Under each motor pod of a survey catamaran a fin has to touch the ground before the propeller does, and it carries the zinc that protects the pod from salt water. Taking the propeller axis and the centreline of the pod's support tube as datum, the fin stands in a slot 5.2 wide in the aluminium pod, round-ended, from 47 aft to 17 forward, with its floor 41 below the axis; the propeller turns 153 aft with a radius of 101.5, and a 32 mm zinc disc sits on each side, 22 aft and 67 below, on one M5 screw. If the loaded boat is set down, 450 N pushes up at the tip; we need 120 fins a year.

The fin reaches 105 below the axis, 3.5 mm deeper than the propeller, so it touches first only while the boat sits nearly level. Its lowest point is the aft corner, nearest to what it guards. The leading edge is raked back so that weed and ropes slide off.

It is cut by laser from 5 mm 5052 sheet, which fits the slot and welds to the pod. With 450 N at the aft corner, the 62 mm root sees about 8 MPa, bevels counted.

Leading and trailing edges are ground at 15° from both sides to a 1 mm land, to lower the drag. Each bevel is 7.5 mm wide. The discs' rims lie at least 8.7 mm from either edge, so both zincs bear on flat metal. A single 5.5 mm hole takes the screw that clamps the pair.

The model, in CadQuery:

```python
"""Fin, drawn lying flat: from the point where the propeller axis meets the tube's centreline, x points forward and y up."""

import math
import cadquery as cq


def tan(degrees):
    return math.tan(math.radians(degrees))


PLATE = 5
CLEAR = {3: 3.4, 4: 4.5, 5: 5.5, 6: 6.6, 8: 9, 10: 11}  # ISO 273 medium
POD_Z = 105
POD_R = 44
FIN_ROOT, FIN_TIP, FIN_SEAT, FIN_BEVEL, FIN_LAND = (-46, 16), (-48, -8), 3, 15, 1
ANODE_AT = (-22, -67)
REACH = 100  # beyond the fin in every direction


FIN = [(FIN_ROOT[0], FIN_SEAT - POD_R), (FIN_TIP[0], -POD_Z), (FIN_TIP[1], 8 - POD_Z), (FIN_ROOT[1], FIN_SEAT - POD_R)]
FIN_EDGES = [FIN[:2], FIN[2:]]  # trailing and leading

fin = (
    cq.Workplane("XY")
    .workplane(offset=-PLATE / 2)
    .polyline(FIN)
    .close()
    .moveTo(*ANODE_AT)
    .circle(CLEAR[5] / 2)
    .extrude(PLATE)
)

# Each edge is bevelled by a wedge whose point lies just outside it, leaving the land
apex = -FIN_LAND / 2 / tan(FIN_BEVEL)
half = (REACH - apex) * tan(FIN_BEVEL)
for start, end in FIN_EDGES:
    along = cq.Vector(*end) - cq.Vector(*start)
    inward = cq.Vector(0, 0, 1).cross(along)
    wedge = (
        cq.Workplane(cq.Plane(origin=(*start, 0), xDir=inward, normal=along))
        .polyline([(apex, 0), (REACH, -half), (REACH, half)])
        .close()
        .extrude(REACH, both=True)
    )
    fin = fin.intersect(wedge)

result = fin
```
